- Carries the eight spring contacts of one RJ45 socket beneath a circuit board, and keeps plug forces off the soldered joints.
- Datum: front edge of its top face, which lies against the board.
- Contacts: strips 0.35 thick and 0.45 wide at 1.02 mm pitch. Legs enter from the front, centred 0.55 below the top; tails leave upward 1.1 and 3.2 behind the front edge, in turn.
- Housing: side walls 12.25 apart. Two rails lie 1.7 below the board with 8.4 between them. The part slides in front edge first.
- Each plug blade pushes its spring up with as much as 1.65 N, through a fold ahead of the front edge.
- 1,000 V between neighbours; UL 94 V-0; up to 60 °C.
- 1,000,000 a year, two to a coupler.

Pressing eight strips into a finished block would leave each one some play, and that play would reach the solder. I mould the block round the legs instead, in flame-retardant PBT with 30 % glass, while the contacts are still on their lead frame with their springs straight.

The block is 4.2 long, so it encloses both rows of tails, with about 0.8 of plastic behind the rear row. At 1.6 thick it leaves 0.1 over the rails and has nearly 0.9 of plastic under the legs, where the springs' bending is taken. Its width of 12.15 gives 0.05 a side, which brings the spring tips close to their places as the block slides in. The two front corners are chamfered 0.5 to find the way between the walls.

CAD program (CadQuery, mm):

```python
"""Contact holder. Moulded round the legs of eight contacts. The origin lies on the front edge of its top, which is against the board."""

import cadquery as cq

PORT_H = 6.8
LEDGE_Z = 3.7
PORT_TOP = LEDGE_Z + PORT_H
PINS, PITCH = 8, 1.02
PIN_X = [(n - (PINS - 1) / 2) * PITCH for n in range(PINS)]
RAIL_T = 1.2
PLAY = 0.1
STRIP_T, CONTACT_W, BEND_R = 0.35, 0.45, 0.7
NECK_DEPTH = 4.4
LEG_Z = 12.85
SHORT_TAIL, LONG_TAIL, TAIL_TOP = 5.5, 7.6, 14.65
TAIL_DEPTHS = [SHORT_TAIL, LONG_TAIL] * (PINS // 2)
NOSE_R = BEND_R + STRIP_T / 2
BOARD_Z = 13.4
HOLDER_W, HOLDER_L, HOLDER_LEAD = 12.15, 4.2, 0.5  # 0.05 a side from the walls
HOLDER_T = BOARD_Z - PORT_TOP - RAIL_T - PLAY


def contact(x, tail_depth):
    """Tail and leg of one strip, as they lie in the holder; the leg runs out through the front."""
    tail, leg, top = tail_depth - NECK_DEPTH, LEG_Z - BOARD_Z, TAIL_TOP - BOARD_Z
    half = STRIP_T / 2
    return (
        cq.Workplane("YZ", origin=(x, 0, 0))
        .moveTo(-STRIP_T, leg - half)
        .lineTo(tail - NOSE_R, leg - half)
        .tangentArcPoint((tail + half, leg + NOSE_R), relative=False)
        .lineTo(tail + half, top)
        .lineTo(tail - half, top)
        .lineTo(tail - half, leg + NOSE_R)
        .tangentArcPoint((tail - NOSE_R, leg + half), relative=False)
        .lineTo(-STRIP_T, leg + half)
        .close()
        .extrude(CONTACT_W / 2, both=True)
    )


holder = (
    cq.Workplane("XY", origin=(0, 0, -HOLDER_T))
    .box(HOLDER_W, HOLDER_L, HOLDER_T, centered=(True, False, False))
    .edges("|Z and <Y")
    .chamfer(HOLDER_LEAD)
)
for x, tail_depth in zip(PIN_X, TAIL_DEPTHS):
    holder = holder.cut(contact(x, tail_depth))

result = holder
```
